An outdoor meter box needs a roof that sheds rain and holds the top of its removable cover. Measure from the box's back face, its centre line and the top of its two side tabs, on which the roof rests. The box is 330 mm wide and 121 deep; its walls end 3.5 below the tabs' top. The tabs run from 10 to 96 off the back, and a gutter hangs from the roof by a flat lap from 98 to 112. The cover is 336 wide with 3 mm outside corners. Its face stands at 122.5 and its upper edge 9.5 below the tabs' top. It must be held there, yet swing out 12 degrees at its foot. The house wall is 5 behind the back, and 3.2 of that must stay free. We build 60,000 boxes a year.

Rain decides the form: a shallow tray drawn in one stroke from 1.5 mm galvanised sheet has closed corners, where a folded one would need four seams welded. The inside corner radius is 6 mm, four thicknesses, so that the sheet draws without tearing.

Inside it measures 337 x 124.5 mm, which leaves the cover 0.5 mm a side and 2 mm in front. Swung 12 degrees, the cover's face needs 3 x tan 12° = 0.6 mm more room at the lip. The rounded corners, not the front, end the swing.

The skirt reaches 12.5 mm below the tabs' top. It laps the cover by 3 mm and the box's walls by 9 mm. At the rear it stands 1.5 mm behind the back, so 3.5 mm of air is left to the house wall. The crown is flat inside, for spot welds to tabs and gutter, and everything is powder coated afterwards.

CAD program (CadQuery, mm):

```python
"""Top cap, crown down: the tabs' top lies at z = 1.5, the box's back at y = 62.25 and its centre line at x = 0."""

import cadquery as cq

T = 1.5
DEPTH = 121
CAP_W, CAP_H, CAP_CORNER, CAP_EDGE = 340, 14, 6, 3  # radii inside
CAP_GAP = 2  # lets the cover swing
CAP_DEPTH = DEPTH + T + CAP_GAP


def cap_form(skin, height):
    """The cap's inside, grown by skin; it lies crown down."""
    return (
        cq.Workplane("XY")
        .workplane(offset=T - skin)
        .rect(CAP_W - 2 * T + 2 * skin, CAP_DEPTH + 2 * skin)
        .extrude(height - T + skin)
        .edges("|Z")
        .fillet(CAP_CORNER + skin)
        .faces("<Z")
        .edges()
        .fillet(CAP_EDGE + skin)
    )


cap = cap_form(T, CAP_H).cut(cap_form(0, CAP_H))

result = cap
```
